A robot's snow blower hangs on a steel plate that swings about a 12 mm cross shaft, and one of these lugs joins the plate to the shaft at each side. Taking the shaft's axis as datum, the upright plate, 5 mm thick, has its rear face 12 mm ahead; a slot in it, 16.2 mm high and centred on the axis, can locate the lug. The shaft runs in a flanged bush of 14 mm outside diameter, 7 mm long with its 1 mm flange. The hull's front wall stands 16 mm behind the axis and reaches 37 mm above it. The ground can throw the 35 kg blower upward, and its swing must end against that wall at 19.5 degrees above level. Each bush carries up to 1.3 kN. 6,000 a year are needed, for use in salt and slush.

The lug has two jobs, bearing and end stop, and one flat profile does both. It is laser-cut from 6 mm S235, the length of the bush's barrel.

Round the 14 mm bore the lug has a 12 mm radius, which leaves 5 mm of metal. At 1.3 kN the stress is 1,300 / (2 × 5 × 6) = 22 MPa. The same radius clears the hull's wall by 4 mm as the plate swings.

Above the bore rises a horn. Its rear face leans by 19.5 degrees, so that at the end of the swing it meets the wall flat over 12 mm instead of on a corner. The horn runs on into the foot, which makes the foot about 54 mm long for the weld.

A 16 mm tenon stands in the plate's slot and ends 0.5 mm short of its far face. The bore is drawn at its finished size, but the laser cuts it to 13.5 mm. Once both lugs are welded, their bores are reamed in line to 14 mm.

The part in OpenSCAD (millimetres):

```openscad
// Pivot lug. Its horn meets the nose wall at the top of the module's swing

$fn = 96;

HULL_Y = [-248, 234];
PIVOT_Y = 250;
FLOAT = 19.5;
LUG_T = 6;
LUG_REACH = 12;
LUG_BORE = 14;
TENON_W = 16;
LIFT_T = 5;

function turn(p, a) = [p.x * cos(a) - p.y * sin(a), p.x * sin(a) + p.y * cos(a)];

// The side of a lug that is welded to a plate of this thickness, with the tenon that stands in its slot.
// It ends at the tenon's upper root.
function lug_foot(plate) = [
    [LUG_REACH, -20],
    [LUG_REACH, -TENON_W / 2],
    [LUG_REACH + plate - 0.5, -TENON_W / 2],
    [LUG_REACH + plate - 0.5, TENON_W / 2],
    [LUG_REACH, TENON_W / 2]
];

horn = [for (z = [30, 18]) turn([HULL_Y[1] - PIVOT_Y, z], -FLOAT)];

module lug() {
    linear_extrude(LUG_T)
        difference() {
            union() {
                circle(r = LUG_REACH);
                polygon(concat(
                    horn,
                    [[0.4 - LUG_REACH, 0], [-3, 0.4 - LUG_REACH]],
                    lug_foot(LIFT_T),
                    [[LUG_REACH, horn[0].y]]
                ));
            }
            circle(d = LUG_BORE);
        }
}

lug();
```
